A thin steel dust band with a soft plastic lining is lifted over a moving table's coupling, and it needs something to run over at the top of its arch. The band passes at up to 1.5 m/s, in both directions, and presses down with less than 5 N.

The support turns on a fixed steel shaft of 3 mm diameter, which lies across the travel. The lining's underside must be carried 3.5 mm above the shaft's axis. It is flat over the middle 12 mm; raised beads hang down on each side of that. The shaft crosses an upright round hole of 10 mm diameter, and the support has to turn inside it. There is an aluminium face 3.8 mm below the axis.

No one will oil it, and fine dust gets in. The lining must not be scuffed. 2,000 a year.

The load is tiny, but there is no oil, so I want a material that runs dry on steel and is kind to a soft lining. Acetal does both. At 2,000 a year a plain ring is quickly turned from rod and needs no mould.

The running height sets a diameter of 7 mm, which clears the aluminium face below by 0.3 mm while the roller is centred on its shaft. At 1.5 m/s the roller turns at about 4,100 rpm, and its bore slides on the shaft at 0.7 m/s.

The bore is 3.2 mm, 0.2 mm over the shaft, so that a little dust or swelling won't jam it. The band presses the roller down by half of that play, so in use 0.2 mm is left above the aluminium, and the lining runs 3.4 mm above the shaft's axis, 0.1 mm lower than asked. That misses the need, and a larger roller alone would take the 0.1 mm from the gap below. So the bore must become 3.1 mm and the diameter 7.1 mm. The roller then sinks by only 0.05 mm, which carries the lining at 3.55 - 0.05 = 3.5 mm and leaves 3.8 - 3.55 - 0.05 = 0.2 mm above the aluminium. The model below still has 3.2 and 7 mm. I make the roller 7 mm long, well inside the 12 mm between the beads.

The 10 mm hole is the tight spot. With sharp corners a 7 x 7 mm roller would measure 9.9 mm across the diagonal. Chamfers of 0.4 mm bring that to 9.35 mm, or 9.43 mm at a diameter of 7.1 mm, and they also keep edges off the lining.

The model, in build123d:

```python
"""Band roller. Its axis is z here, with the origin at its middle; in place it lies across the travel."""

import math
from build123d import *

PIN_D = 3
ROLLER_D, ROLLER_L = 7, 7


def outline(corners):
    """A sketch through corners (u, v), or (u, v, radius) where they are rounded."""
    points = [c[:2] for c in corners]
    turn = sum(a[0] * b[1] - a[1] * b[0] for a, b in zip(points, points[1:] + points[:1]))
    with BuildSketch() as sketch:
        Polygon(*(points if turn > 0 else points[::-1]), align=None)
        for radius in sorted({c[2] for c in corners if len(c) > 2}):
            rounded = [c[:2] for c in corners if c[2:] == (radius,)]
            fillet([v for v in sketch.vertices() if any(math.dist((v.X, v.Y), p) < 1e-6 for p in rounded)], radius)
    return sketch.sketch


def roller_profile():
    r, bore, half = ROLLER_D / 2, PIN_D / 2 + 0.1, ROLLER_L / 2
    return [(bore, -half), (r - 0.4, -half), (r, 0.4 - half), (r, half - 0.4), (r - 0.4, half), (bore, half)]


profile = roller_profile()

with BuildPart() as part:
    revolve(Plane.XZ * outline(profile), Axis.Z)

result = part.part
```
